- Carries the two pivot bushes of a cart's suspension arm, which rocks about 3 degrees each way.
- The arm is a mild steel channel, 60 mm over its 3 mm walls; the pivot axis crosses both walls. Datum: the channel's middle plane and that axis.
- Bushes: flanged sintered bronze, one from each end; 12 bore, 18 outside (r7, for an H7 seat), barrel 17 long, flange 24 x 3.
- The arm swings between two fixed cheeks 67 mm apart, with about 0.5 mm free on each side.
- Room: a lid 16 mm above the axis, the channel's floor 23 mm below.
- The wheel's 350 N acts 79 mm to one side; under full drive this puts about 960 N on the outer bush.
- Two arms per cart make 400 a year.

Two separate rings welded into the walls would never line up well enough for a 12 mm pin. One tube through both walls keeps the bush seats on a single axis.

It is turned from mild steel bar, which welds to the arm, and its bore is reamed to 18 H7 for the bushes' press fit. The reaming comes after the welding, right through in one pass, because the heat pulls the thin wall out of round; until then the bore stays 0.3 mm under size. The 24 mm outside matches the bush flanges, so each flange rests on the full end face. That leaves a 3 mm wall and 4 mm of room under the lid.

The length is 60 mm, flush with the channel's walls. With two 3 mm flanges it comes to 66, which gives the 0.5 mm a side between the cheeks. On a 12 x 17 mm bush, 960 N is 4.7 MPa. Chamfers of 0.5 mm lead the bushes in.

The model, in CadQuery:

```python
"""Pivot boss."""

import cadquery as cq

ROCKER_W = 60
BOSS_D = 24
BUSH_D = 18

bore, r, end = BUSH_D / 2, BOSS_D / 2, ROCKER_W / 2

# Half section (radius, z) of a round piece.
result = (
    cq.Workplane("XZ")
    .polyline(
        [
            (bore + 0.5, -end),
            (r, -end),
            (r, end),
            (bore + 0.5, end),
            (bore, end - 0.5),
            (bore, 0.5 - end),
        ]
    )
    .close()
    .revolve(360, (0, 0), (0, 1))
)
```
